- This part links a cart's drawbar, which swings sideways, to the axle frame, which tips.
- Datum: the swivel axis, at the part's underside.
- Swivel: a bolt with a 16 mm shoulder. Its 22 mm hexagon head sits on top of the part and is tightened from above.
- Tilt: an M10 bolt with a plain shank, level and crosswise, 41 mm behind and 26 mm above the datum. It passes through two fixed ears 64 mm apart inside.
- Behind: the crossbeam's face turns about the tilt bolt at a distance of 37 mm.
- Underneath: a stop block is welded on, from 22 to 46 mm behind the datum and 43 mm wide; it needs a flat face.
- Loads: 400 N sideways at the hitch pin, 934 mm ahead of the datum. That is 374 N m about the swivel axis, which puts 13 kN on the swivel bolt, and 390 N m about the middle of the tilt bolt, which puts 6.7 kN on it at each flange.
- Outdoors; 20,000 a year.

Two axes at right angles, one above the other, call for a U: a web for the swivel and two flanges for the tilt bolt. It is folded from 5 mm S235. The swivel bolt bears with 13,000 / (16 × 5) = 163 MPa. The flanges are 58 mm apart from middle to middle, so the tilt bolt loads each with 390 / 0.058 = 6,700 N and bears with 6,700 / (10 × 5) = 134 MPa.

The U is 63 mm wide, which leaves 0.5 mm beside each ear. With an outer bend radius of 10 mm, the underside keeps 43 mm of flat for the stop. Inside there are 53 mm between the flanges, room for a socket on the 22 mm head.

The flanges end 14 mm behind the tilt bolt. The lower rear corner is then 29.5 mm from that bolt, inside the beam's 37 mm. Towards the front they slope down.

Holes are 16.5 mm and 10.5 mm, so both bolts still turn after powder coating. A progressive die pierces, notches and folds the piece.

The model, in CadQuery:

```python
"""Clevis."""

import cadquery as cq

CLEVIS_W, CLEVIS_T, CLEVIS_FRONT, CLEVIS_EAR_R = 63, 5, -20, 14
TILT_BACK, TILT_UP = 41, 28  # the tilt bolt, from the swivel axis at the drawbar's top, a washer's thickness below this part
SHOULDER_HOLE = 16.5
SWIVEL_WASHER = 2
PIVOT_HOLE = 10.5
CLEVIS_BOLT_Z, CLEVIS_REAR = TILT_UP - SWIVEL_WASHER, TILT_BACK + CLEVIS_EAR_R
CLEVIS_SIDE = [(CLEVIS_FRONT, 0, 0), (CLEVIS_FRONT, 12, 0), (CLEVIS_FRONT + 12, CLEVIS_BOLT_Z + 11, 8),
               (CLEVIS_REAR, CLEVIS_BOLT_Z + CLEVIS_EAR_R + 2, CLEVIS_EAR_R), (CLEVIS_REAR, 0, 0)]


def folded(side, width, t, bend=1):
    """A U of sheet along y, its web on z = 0, bent at an inside radius of so many thicknesses."""
    u = cq.Workplane("YZ").polyline([c[:2] for c in side]).close().extrude(width / 2, both=True)
    for y, z, r in side:
        if r:
            u = u.edges("|X").edges(cq.selectors.NearestToPointSelector((0, y, z))).fillet(r)
    u = u.edges("|Y and <Z").fillet((bend + 1) * t)
    inside = (
        cq.Workplane("XY", origin=(0, 0, t))
        .box(width - 2 * t, 1000, 100, centered=(True, True, False))
        .edges("|Y and <Z")
        .fillet(bend * t)
    )
    return u.cut(inside)


def drills(plane, d, *centres):
    """What through holes take away."""
    return cq.Workplane(plane).pushPoints(centres).circle(d / 2).extrude(300, both=True)


clevis = (
    folded(CLEVIS_SIDE, CLEVIS_W, CLEVIS_T)
    .cut(drills("XY", SHOULDER_HOLE, (0, 0)))
    .cut(drills("YZ", PIVOT_HOLE, (TILT_BACK, CLEVIS_BOLT_Z)))
)

result = clevis
```
